Please design a stand-off for the neutral bar in a meter cabinet. The bar runs upright, 40 mm wide and 8 mm thick, and its rear face lies 80.5 mm in front of the back sheet's inner face. It must stay insulated from the cabinet, because some installations leave the neutral unbonded there.

The bar has a 6.6 mm hole on its middle line at each stand-off, and is screwed on from the front with M6. The back sheet has two M6 studs level with that hole, 26 mm to the left and right of it. The cabinet's side wall is 43.5 mm left of the bar's middle.

When a tenant's wiring shorts to neutral, the bar is pushed sideways, left or right, with an estimated 500 N at each stand-off; this is still to be tested. The air inside is warm but dry. 6,000 a year.

The sideways push sets the shape. It acts at the bar's middle, 84.5 mm up, so it tips the post with 500 x 84.5 = 42 N m. The two ears therefore stand across the bar, with their holes 52 mm apart; set along the bar, they would leave only the post's own 28 mm of width against the push. They are 7 mm thick: 42 N m over 52 mm is 810 N on a stud, which bends an ear with about 50 MPa.

The post is a hollow square, 28 mm at the foot with 4 mm walls. Just above the ears it sees about 16 MPa.

Its top 21 mm is solid, with a 9.3 mm hole, 17 mm deep, for a steel insert with an M6 thread; 4 mm of material stays under the hole.

BMC, a glass-filled polyester, insulates and keeps its shape when warm. It is compression moulded in a simple two-part tool, as draft and hollow both run along the post.

CAD program (CadQuery, mm):

```python
"""Neutral post. Open below, with a cross wall for the threaded insert. Its ears stand across the bar, which a tenant's fault pushes sideways with 500 N a post: 16 MPa at the root."""

import math
import cadquery as cq

T = 1.5  # back sheet; RISER_D runs from its outer face to the bar's rear face
SUPPORT_W = 28
SUPPORT_WALL = 4
SUPPORT_R = 5
EAR = 12
INSERT_HOLE = 9.3
INSERT_HOLE_L = 17
M6_FREE = 7
RISER_D = 82
POST_EARS = [(-26, 0), (26, 0)]
POST_EAR_T = 7
DRAFT = 1


def pad(size, h, r):
    """Rounded rectangle, full size at the bottom and narrowing upward by the draft."""
    profile = cq.Sketch().rect(*size).vertices().fillet(r)
    return cq.Workplane("XY").placeSketch(profile).extrude(h, taper=DRAFT)


height = RISER_D - T
ceiling, hollow = height - SUPPORT_WALL, SUPPORT_W - 2 * SUPPORT_WALL

post = pad((SUPPORT_W, SUPPORT_W), height, SUPPORT_R)
for x, y in POST_EARS:
    ear = pad((3 * EAR, 2 * EAR), POST_EAR_T, SUPPORT_R)
    post = post.union(ear.translate((x - math.copysign(EAR / 2, x), y, 0)))

# the cross wall fills the top of the hollow
post = post.cut(pad((hollow, hollow), ceiling - INSERT_HOLE_L, 2.5))

for x, y in POST_EARS:
    screw_hole = cq.Workplane("XY").circle(M6_FREE / 2).extrude(POST_EAR_T, taper=DRAFT)
    post = post.cut(screw_hole.translate((x, y, 0)))

insert_hole = cq.Solid.makeCone(
    INSERT_HOLE / 2,
    INSERT_HOLE / 2 - INSERT_HOLE_L * math.tan(math.radians(DRAFT / 2)),
    INSERT_HOLE_L,
    pnt=cq.Vector(0, 0, height),
    dir=cq.Vector(0, 0, -1),
)
post = post.cut(cq.Workplane(obj=insert_hole))

result = post
```
